- Upright that carries an acrylic shelf above the floor of a glove cabinet. Four identical ones stand under each shelf, 320 a year.
- Datum: shelf's front edge and floor top, in mm. The shelf is 181 deep, its underside 161 up. A baffle stands at the shelf's rear edge. The shelf is screwed to it near both ends, 149 up, through lugs 24 square and 10 thick, cemented under the shelf and to the inner faces of the end brackets.
- Shelf load 80 N, which may all stand over one bracket.
- The end brackets also park an opened port cap: a disc 216 across, about 5 N, hung upright by a hub 30 across. The hub is free over 8 mm of its length, between the disc's side and a handle bar 190 x 44. The end brackets are flush with the shelf's ends: the disc hangs outside, and the bar lies level under the shelf. The cap must clear floor and baffle, and be hung from the front with one gloved hand.
- Between the two middle brackets a horizontal 6 mm plate is cemented, 121 to 127 up, from 29 behind the front edge to the rear.
- Surroundings: 37 °C, damp, wiped with detergent.

The bracket has two jobs, leg and hook, and one flat shape does both. It is routed from 6 mm acrylic, which cements to the shelf and slips into the 8 mm of free hub.

A 32 mm slot, open to the front, takes the 30 mm hub. At its end the slot drops 5 mm, so a parked cap can't roll out. The hub comes to rest 119 mm up and 61 mm back. From there the 108 mm radius of the cap clears the floor by 11 mm and the baffle by 12. The level bar clears the shelf by 161 - 119 - 22 = 20 mm.

Above the slot a band 20 mm high holds up the shelf's front. If all 80 N stood on the front edge, the band alone would see 80 × 61 / (6 × 20² / 6) = 12 MPa. That is too much for acrylic under lasting load, where 5 to 10 MPa is usual, but the 8 mm shelf cemented on top bends with the band. Even if only the 6 mm strip right above it helps, the stress is 80 × 61 / (6 × 28² / 6) = 6 MPa, and the shelf's width lowers it further.

The foot is 121 mm long and starts 60 mm behind the shelf's edge. 80 N on that edge would tip the shelf forward, so the screws in the baffle hold it back, with 80 × 60 / 149 = 32 N between them. Corners round the slot's mouth have a 12 mm radius, which guides the hub in and spares the gloves.

The part in CadQuery (millimetres):

```python
"""Shelf bracket, lying flat: x runs back from the shelf's front edge, y up from the floor, z through the sheet."""

import cadquery as cq

BOTTOM = 25
WALL = 10
HUB_D = 30
POST_H = 74
FLOOR_T = 8
FLOOR_Z = BOTTOM + WALL + POST_H
SHELF_D = 181
SHELF_Z = 286
SHELF_T = 8
BRACKET_T = 6
BRACKET_H = SHELF_Z - SHELF_T - FLOOR_Z - FLOOR_T
BRACKET_SLOT = HUB_D + 2
PARK_Y = 61
PARK_DROP = 5

nose, toe, slot_z = 4, 60, BRACKET_H - 36

bracket = (
    cq.Workplane("XY")
    .polyline([
        (toe, 0), (SHELF_D, 0), (SHELF_D, BRACKET_H),
        (nose, BRACKET_H), (nose, slot_z - 45), (toe, slot_z - 75),
    ])
    .close()
    .extrude(BRACKET_T)
    .moveTo((PARK_Y - BRACKET_SLOT) / 2, slot_z)
    .rect(PARK_Y + BRACKET_SLOT, BRACKET_SLOT)
    .cutBlind(BRACKET_T)
    .moveTo(PARK_Y, slot_z - PARK_DROP / 2)
    .slot2D(PARK_DROP + BRACKET_SLOT, BRACKET_SLOT, 90)
    .cutBlind(BRACKET_T)
    .edges("|Z")
    .edges(cq.selectors.BoxSelector((0, 1, 0), (toe + 0.5, BRACKET_H - 1, BRACKET_T)))
    .fillet(12)
)

result = bracket
```
